- Strengthens the corner where a lifter's upright mast meets its chassis beam. One each side, so 300 a year.
- Coordinates: y backward from the front axle, z up from the floor.
- Beam: tube 80 wide, from z 110 to 230. It ends against the mast's front face.
- Mast: tube 80 wide and 120 deep, leaning back 12°. Its centreline passes y 815 at z 135 and y 851 at z 305.
- The flanks of both tubes are flush, 40 mm from the machine's middle. Both tubes have 5 mm walls and outside corners rounded to 10 mm.
- Counterweights hang outside, from 80 mm off the middle.
- The beam's top must stay free ahead of y 600, for a battery box and lift actuators.
- The corner bends with up to 3.2 kN·m, with the boom raised and a full pane on it.

Since the two flanks are flush, a flat plate can lap both tubes, once the weld between them is ground flush where the plate crosses it. It is laser-cut from 6 mm S355 and welded round its edge wherever a flank lies behind it. About 160 mm of the sloping edge stands free above the beam; there the weld runs behind the plate instead, in the grooves along the beam's top corner and the mast's front corner. No fold or fitting is needed, and one outline serves both sides.

It starts at y 630 on the beam and ends on the mast's centreline. It rises to z 305, 75 mm above the beam, because depth along the joint is what resists the bending. Along the mast's front face each plate is about 170 mm deep. The pair gives 2 × 6 × 170² / 6 = 57,800 mm³, so 3.2 kN·m makes 55 MPa even if the weld between the tubes carries nothing.

The upper edge slopes down from mast to beam, so much of the stiffness fades out before the plate ends. A smaller step remains at y 630, where the plate is still 87 mm high. The corners are rounded to 8 mm, which lets the weld run round those that lie on a flank.

CAD program (build123d, mm):

```python
"""Mast gusset, drawn flat: x here is the machine's y, backward from the front axle; y here is its z, up from the floor; z here is the plate's thickness."""

from math import cos, radians, tan
from build123d import *

LUG_T = 6
PIVOT_Y = 1020
PIVOT_Z = 1100
MAST_LEAN = 12


def mast_y(z, ahead):
    """Where a line along the mast, so far ahead of its middle, passes the height z."""
    return PIVOT_Y - (PIVOT_Z - z) * tan(radians(MAST_LEAN)) - ahead / cos(radians(MAST_LEAN))


def outline(corners, plane=Plane.XY):
    """A closed sketch through corners (x, y) or (x, y, radius)."""
    if sum(a[0] * b[1] - a[1] * b[0] for a, b in zip(corners, [*corners[1:], corners[0]])) < 0:
        corners = corners[::-1]
    with BuildSketch(plane, mode=Mode.PRIVATE) as sketch:
        Polygon(*[c[:2] for c in corners], align=None)
        for c in corners:
            if len(c) > 2:
                fillet(sketch.vertices().sort_by_distance((*c[:2], 0))[0], c[2])
    return sketch.sketch


with BuildPart() as gusset:
    extrude(outline([(630, 135, 8), (mast_y(135, 0), 135, 8), (mast_y(305, 0), 305, 8), (mast_y(305, 60), 305, 8), (630, 222, 8)]), LUG_T)

result = gusset.part
```
